Dust enters the removable bin of a floor robot through a window in its front wall, 54 mm wide and 14 high. The bin drops into a well, whose wall has a matching window. The joint between the two must hold against 11 kPa of suction.

Requirements:
- The gap between bin and well is about 1.4 mm all round the window.
- The bin slides in and out from above, by hand, perhaps once a week. The seal stays on the bin and must not be pushed off or make the bin stick.
- Fine dust and hair pass by, and nothing should catch on the edge of the opening.
- One per robot, 400,000 a year.

Two drafted mouldings never leave an even gap, so the seal has to be soft. I die cut a ring from 2 mm foam. In the 1.4 gap it is squeezed by 30%, which takes up the scatter while the bin still slides by hand.

The opening is 54 x 14, the same as the windows, so no edge stands in the air's way to collect hair. The band round it is 3.5 wide, which makes the ring 61 x 21. That gives it enough face to be bonded to the bin and to resist the wiping as the bin goes down.

The outer corners are rounded by 3, so that they don't peel when the bin slides. The inner ones are rounded by 1. A flat ring of one thickness needs only a simple cutting die.

The model, in CadQuery:

```python
"""Inlet gasket."""

import cadquery as cq

WELL_JOINT_Z = 42
INLET_W, INLET_Z = 54, 28
GASKET_T = 2
GASKET_W = 3.5

INLET = (INLET_W, WELL_JOINT_Z - INLET_Z, (0, (WELL_JOINT_Z + INLET_Z) / 2))

w, h, (x, z) = INLET
opening = (
    cq.Workplane("XY", origin=(x, z, 0))
    .rect(w, h)
    .extrude(GASKET_T)
    .edges("|Z")
    .fillet(1)
)
foam = (
    cq.Workplane("XY", origin=(x, z, 0))
    .rect(w + 2 * GASKET_W, h + 2 * GASKET_W)
    .extrude(GASKET_T)
    .edges("|Z")
    .fillet(3)
    .cut(opening)
)

result = foam
```
